Each of the two water tanks in a window cleaning robot needs a stopper, 100,000 a year in all. The tank's top is flat, with a 9 mm filling hole and a 3.6 mm hole 16 mm to one side of it. Both holes are 3 mm long, with a small lead-in on top and free space below. Wet fingers must be able to open it, it must not get lost, and it must hold water while the robot hangs on an upright pane. As the water is sprayed out, air has to get in, or the flow stops. Measured from the filling hole's centre, the flat top reaches 27 mm toward the small hole, 15 mm the other way and 9 mm to either side.

It has to seal, stretch and hinge in one piece, so it is compression moulded in silicone. A flap 1.5 mm thick and 15 mm wide carries a stopper for the large hole and an anchor for the small one, and bends between them as the hinge.

Stopper and anchor are 0.5 mm larger than their holes, which gives the squeeze that seals. Below the 3 mm bore each has a barb, 1.2 mm wider than the hole, that latches behind the edge and tapers so that it pushes in. The stopper is hollow, with a 6 mm core, so that its barb can fold when it is pulled out.

A 10 mm wide tab reaches 11 mm past the hole's centre for the finger. Flat on the tank's top, which runs on 4 mm beyond it, it would offer a wet finger only a 1.5 mm edge, rounded above, with no gap below. So from 6 mm past the centre the tab slopes upward by 27°, at its full thickness, until its underside stands 2.5 mm clear of the top at the tip. Through the middle runs a 0.5 mm breather: small enough to hold back most water, and enough for the air.

The model, in FreeCAD:

```python
"""Fill plug."""

import FreeCAD as App
import Part
from FreeCAD import Vector
from math import copysign, radians, tan

DRAFT = 1
PLUG_L, PLUG_W, PLUG_T, PLUG_TAB, DIMPLE_D = 29, 15, 1.5, (11.6, 10), 7.4  # the tab, while still flat: its far end from the port, and its width
TAB_SLOPE = 27  # degrees: lifts the tab's tip 2.5 clear of the tank, for a wet finger
PORT_D, PORT_FROM_END, ANCHOR_D, ANCHOR_X = 9, 6, 3.6, -16
PORT_L, PLUG_SQUEEZE, BARB, BREATHER_D = 3, 0.25, 0.6, 0.5


def slot(x, length, width):
    """A plate with round ends, centred on x, length overall."""
    r, half = width / 2, length / 2
    a, b = x - half + r, x + half - r
    outline = Part.Wire([
        Part.LineSegment(Vector(a, -r, 0), Vector(b, -r, 0)).toShape(),
        Part.Arc(Vector(b, -r, 0), Vector(x + half, 0, 0), Vector(b, r, 0)).toShape(),
        Part.LineSegment(Vector(b, r, 0), Vector(a, r, 0)).toShape(),
        Part.Arc(Vector(a, r, 0), Vector(x - half, 0, 0), Vector(a, -r, 0)).toShape(),
    ])
    return Part.Face(outline).extrude(Vector(0, 0, PLUG_T))


def rounds(x, d, z0, z1, angle=0):
    """A boss or hole along z, d across at z0; with an angle it narrows toward z1."""
    height, base, way = abs(z1 - z0), Vector(x, 0, z0), Vector(0, 0, copysign(1, z1 - z0))
    if angle:
        return Part.makeCone(d / 2, d / 2 - height * tan(radians(angle)), height, base, way)
    return Part.makeCylinder(d / 2, height, base, way)


flap = slot(PORT_FROM_END - PLUG_L / 2, PLUG_L, PLUG_W)
flap = flap.fuse(slot(PLUG_TAB[0] - PLUG_TAB[1], 2 * PLUG_TAB[1], PLUG_TAB[1])).removeSplitter()
corners = [e for e in flap.Edges
           if abs(e.CenterOfMass.z - PLUG_T / 2) < 0.01
           and abs(abs(e.CenterOfMass.y) - PLUG_TAB[1] / 2) < 0.01
           and e.CenterOfMass.x < PORT_FROM_END - 1]
flap = flap.makeFillet(2, corners)
flap = flap.makeFillet(0.5, [e for e in flap.Edges if e.CenterOfMass.z > PLUG_T - 0.01])

# the tab is cut off at a mitre, and joined on again at its slope
bend, across = Vector(PORT_FROM_END, 0, 0), Vector(0, 1, 0)
beyond = Part.makeBox(30, 40, 20, Vector(PORT_FROM_END, -20, -10))
tab = flap.common(beyond.rotated(bend, across, TAB_SLOPE / 2))
plug = flap.cut(beyond.rotated(bend, across, -TAB_SLOPE / 2))
plug = plug.fuse(tab.rotated(bend, across, -TAB_SLOPE)).removeSplitter()

plug = plug.cut(rounds(0, DIMPLE_D, PLUG_T, PLUG_T - 0.5, 45))
for x, d in ((0, PORT_D), (ANCHOR_X, ANCHOR_D)):  # stopper and anchor seal in their holes and latch behind them
    plug = plug.fuse(rounds(x, d + 2 * PLUG_SQUEEZE, 0, -PORT_L - 0.2))
    plug = plug.fuse(rounds(x, d + 2 * BARB, -PORT_L - 0.2, -PORT_L - 1.9, 30))
plug = plug.cut(rounds(0, PORT_D - 3, -PORT_L - 1.9, -0.2, DRAFT))
plug = plug.cut(rounds(0, BREATHER_D, -0.2, PLUG_T))  # lets air in as the water goes

result = plug.removeSplitter()
Part.show(result)
```
